This sliding part feels when a toy robot touches its 122 mm ball, on a floor 26.4 mm below the datum, which lies midway between two posts on their shoulders (x across, y rearward). The 4.5 mm posts at (±11, 0) rise 1.9 mm to 7 mm screw heads, a 3 mm pin stands at (0, 20.2), the nose opening is 36.5 mm wide with its sill at z -1.4, two walls at x ±4.75 end level with that sill ahead of y -9.5, and the shell's rim starts at y -13.5, z 2.1. A 4 mm spring behind lips 2.2 mm apart at x 0 and a 2 mm switch plunger at x 7 both end at y 7, z -2.4; the switch closes after 1 mm of a 2.5 mm stroke, 1 N must do it, a kick brings 63 N, and 150,000 are needed yearly.

The ball's middle is far above the bar, so it would meet the shell first if the bar were low or short. The bar's top is at z 1.7, just under the rim, and its front stands 3.8 mm ahead of it. That gives 2.8 mm of push head on.

It is one ABS moulding. The bar is cored from below to 1.4 mm walls, except for two runners that slide on the nose's walls and take the ball's downward push. A 1.6 mm plate runs back over the posts. Its slots are 7 mm long, so their ends stop it after 2.5 mm: 63 N on two posts is about 4 MPa. A third slot, 3.3 mm wide and with 0.5 mm to spare at each end of the stroke, only steers the tail.

Two fingers hang down to spring and plunger. Each has a 0.7 mm ramp that eases them back as the bumper is dropped in.

The part in build123d (millimetres):

```python
"""Bumper. The origin lies on the floor under the robot's middle: the brief's datum is at (0, -62, 26.4) here, its axes the same way round."""

from build123d import *

DRAFT = 0.6
RIB = 1.2
NOSE_WALL = 1.5
NOSE = [(0, -71.5), (12, -70.8), (23.5, -68.5), (30.5, -61.5), (23.5, -54.5), (23.5, -48)]
SNOUT_X = 5.5
BUMPER_X, BUMPER_Y, BUMPER_BOW, BUMPER_Z, BUMPER_TOP, BUMPER_T, BUMPER_EDGE_R, BUMPER_TRAVEL = 18, -79.3, 1.7, 25.1, 28.1, 1.6, 0.6, 2.5
BUMPER_TAIL_X = 15.5
BUMPER_TAIL_Y = -46
GUIDES = [(11, -62), (-11, -62)]
GUIDE_D = 4.5
STEER_Y, STEER_D, TONGUE_X, TONGUE_Y = -41.8, 3, 4, -38.2  # the pin that keeps the bumper's tail straight
PUSH_Y = -55
PUSH_Z = 24
SPRING_D = 4
FINGER_W = 1.4
RAMP = 0.7
TRIP_X = 7
TRIP_PLUNGER = (2, 3.6)


def slab(x0, x1, y0, y1, r=0):
    with BuildSketch() as s:
        with Locations(((x0 + x1) / 2, (y0 + y1) / 2)):
            RectangleRounded(abs(x1 - x0), abs(y1 - y0), r) if r else Rectangle(abs(x1 - x0), abs(y1 - y0))
    return s.sketch


def slabs(w, h, spots=((0, 0),), r=0):
    with BuildSketch() as s:
        with Locations(*spots):
            RectangleRounded(w, h, r) if r else Rectangle(w, h)
    return s.sketch


def rooted(prism, floor, radius):
    """The prism with a fillet all round the foot on which it stands."""
    with BuildPart(floor, mode=Mode.PRIVATE) as p:
        Box(400, 400, 1, align=(Align.CENTER, Align.CENTER, Align.MAX))
        add(prism.moved(floor.location.inverse()))
        fillet(p.faces().filter_by(floor).sort_by(Axis(floor.origin, floor.z_dir))[1].inner_wires().edges(), radius)
        split(bisect_by=floor)
    return p.part.solid()


def pad(sketch, start, end, draft=DRAFT, on=Plane.XY, mode=Mode.ADD, root_r=0, end_r=0):
    """Extrudes the sketch from one level of a plane to another, narrowing by the draft; its root and its end may be rounded."""
    root = Plane(origin=on.offset(start).origin, z_dir=on.z_dir * (end - start))
    prisms = [Solid.extrude(face, on.z_dir * (end - start)) for face in (on.offset(start).location * sketch).faces()]
    if draft:
        prisms = [p.draft([f for f in p.faces() if abs(f.normal_at().dot(on.z_dir)) < 0.5], root, draft) for p in prisms]
    if end_r:
        prisms = [p.fillet(end_r, p.faces().sort_by(Axis(root.origin, root.z_dir))[-1].edges()) for p in prisms]
    if root_r:
        prisms = [rooted(p, root, root_r) for p in prisms]
    return add(prisms, mode=mode)


def pocket(sketch, start, end, draft=DRAFT, on=Plane.XY, root_r=0, end_r=0):
    return pad(sketch, start, end, draft, on, Mode.SUBTRACT, root_r, end_r)


def bumper_outline(inset):
    x, y = BUMPER_X - inset, BUMPER_Y + inset
    with BuildSketch() as s:
        with BuildLine():
            ThreePointArc((-x, y + BUMPER_BOW), (0, y), (x, y + BUMPER_BOW))
            Polyline((x, y + BUMPER_BOW), (x, NOSE[2][1] - inset), (-x, NOSE[2][1] - inset), (-x, y + BUMPER_BOW))
        make_face()
        fillet(s.vertices().sort_by(Axis.Y)[:2], 2.2 - inset)
    return s.sketch


def push_finger(x, width, length, reach):
    """Hangs under the bumper down to reach; its ramp eases the spring or plunger back as the bumper is dropped in."""
    with BuildPart() as p:
        pad(slab(x - width / 2, x + width / 2, PUSH_Y - length, PUSH_Y), BUMPER_TOP - BUMPER_T, reach - RAMP)
        chamfer(p.edges().group_by(Axis.Z)[0].sort_by(Axis.Y)[-1], RAMP)
    return p.part


def bumper_slots(pin_d, spots, side_play, end_play):
    with BuildSketch() as s:
        with Locations(*[(x, y - BUMPER_TRAVEL / 2) for x, y in spots]):
            SlotOverall(pin_d + BUMPER_TRAVEL + 2 * end_play, pin_d + 2 * side_play, rotation=90)
    return s.sketch


under = BUMPER_TOP - BUMPER_T
with BuildPart() as p:
    pad(bumper_outline(0), BUMPER_Z, BUMPER_TOP)
    fillet(p.edges().group_by(Axis.Z)[-1].sort_by(Axis.Y)[:-1], BUMPER_EDGE_R)
    # cored from below, but for two runners that slide on the snout's walls and take the ball's downward push
    with BuildSketch(mode=Mode.PRIVATE) as cores:
        add(bumper_outline(RIB + 0.2))
        add(slabs(RIB + 0.2, 200, [(s * (SNOUT_X - NOSE_WALL / 2), 0) for s in (1, -1)]), mode=Mode.SUBTRACT)
    pocket(cores.sketch, BUMPER_Z, under, 0)
    pad(slab(-BUMPER_TAIL_X, BUMPER_TAIL_X, NOSE[2][1] - 3, BUMPER_TAIL_Y, 2), under, BUMPER_TOP, 0)
    pad(slab(-TONGUE_X, TONGUE_X, BUMPER_TAIL_Y - 3, TONGUE_Y, 2), under, BUMPER_TOP, 0)
    add([push_finger(0, FINGER_W, 4, PUSH_Z - SPRING_D / 2), push_finger(TRIP_X, 4, 1.6, PUSH_Z - TRIP_PLUNGER[0] / 2)])
    # two slots whose ends stop it both ways, and one that steers its tail
    pocket(bumper_slots(GUIDE_D, GUIDES, 0.4, 0), under, BUMPER_TOP, 0)
    pocket(bumper_slots(STEER_D, [(0, STEER_Y)], 0.15, 0.5), under, BUMPER_TOP, 0)

result = p.part
```
